A folded column of 1 mm 304 sheet holds the edge of an air shower's wall panel. Halfway up, far from any partition, the panel's screw pulls on the column's thin lip. A stiffener is wanted behind that screw.

Datum: the corner behind the lip, where it meets the rebate's wall; x into the cabinet, y away from the panel opening.

- The lip's back runs along x 0 to y -34.
- The rebate's wall runs along y 0 to x -25. There it meets the jamb, whose inner face continues to y 65, at the column's end face.
- Bend radii on this side: 4 mm, convex, at the datum; 3 mm, concave, at the jamb.
- The screw's axis is at y -18. It ends in a post on the lip's front, whose 6 mm spigot reaches through the lip to its back and is welded there. The screw pulls toward -x with about 200 N, from air pressure and the panel's seal.
- A conduit of 25 mm diameter stands at x 19, y 31.
- Filtered air flows past, and cables are led nearby by hand.
- 1,200 a year.

The screw tries to peel the lip forward, and the jamb behind it is also only thin sheet. So the lip must be tied to the jamb, and the jamb held over a good part of its depth.

A flat plate set on edge, in the plane of the screw, does this. The weld of the post's spigot is ground flush first, so that the plate's edge lies on the lip. It follows the lip for its full 34 mm, wraps the corner and runs 36 mm along the jamb, which leaves 29 mm of free sheet before the column's end face.

Behind the lip it is 14 mm deep and 1.5 mm thick. The pull bends it at the corner with 200 x 18 x 6 / (1.5 x 14²) = 73 MPa, even if the lip itself gives no help.

From there the edge slopes to a tip 8 mm wide on the jamb, and passes the conduit with 4 mm to spare. All corners have a radius of 3.5 mm, which clears both the 4 mm and the 3 mm bend.

It is laser-cut from 304 to weld to the column, tumbled so that it cannot cut cables or hands, and passivated after welding.

The model, in build123d:

```python
"""Long rebate gusset."""

from build123d import *

SKIN = 1
STOUT = 1.5
LONG_R = 3  # inside radius of the long bends in the outer skin, which are made in a wide die
REBATE, REBATE_Y, OPENING_Y = 25, 433, 400  # the step that the wall panels lie in
GUSSET_W, GUSSET_LONG, GUSSET_TIP = 14, 36, 8  # depth behind the lip, reach along the jamb, and width of the tip there


def rebate_gusset(*leg):
    """Wraps the back of a column's rebate, whose corner is the origin, and ties the lip to the jamb."""
    lip = REBATE_Y + SKIN - OPENING_Y
    with BuildPart() as gusset:
        with BuildSketch() as outline:
            Polygon((0, 0), (0, -lip), (GUSSET_W, -lip), (GUSSET_W, GUSSET_W), *leg, (-REBATE, 0), align=None)
            fillet(outline.vertices(), LONG_R + SKIN / 2)
        extrude(amount=STOUT / 2, both=True)
    return gusset.part


result = rebate_gusset((GUSSET_TIP - REBATE, GUSSET_LONG), (-REBATE, GUSSET_LONG))
```
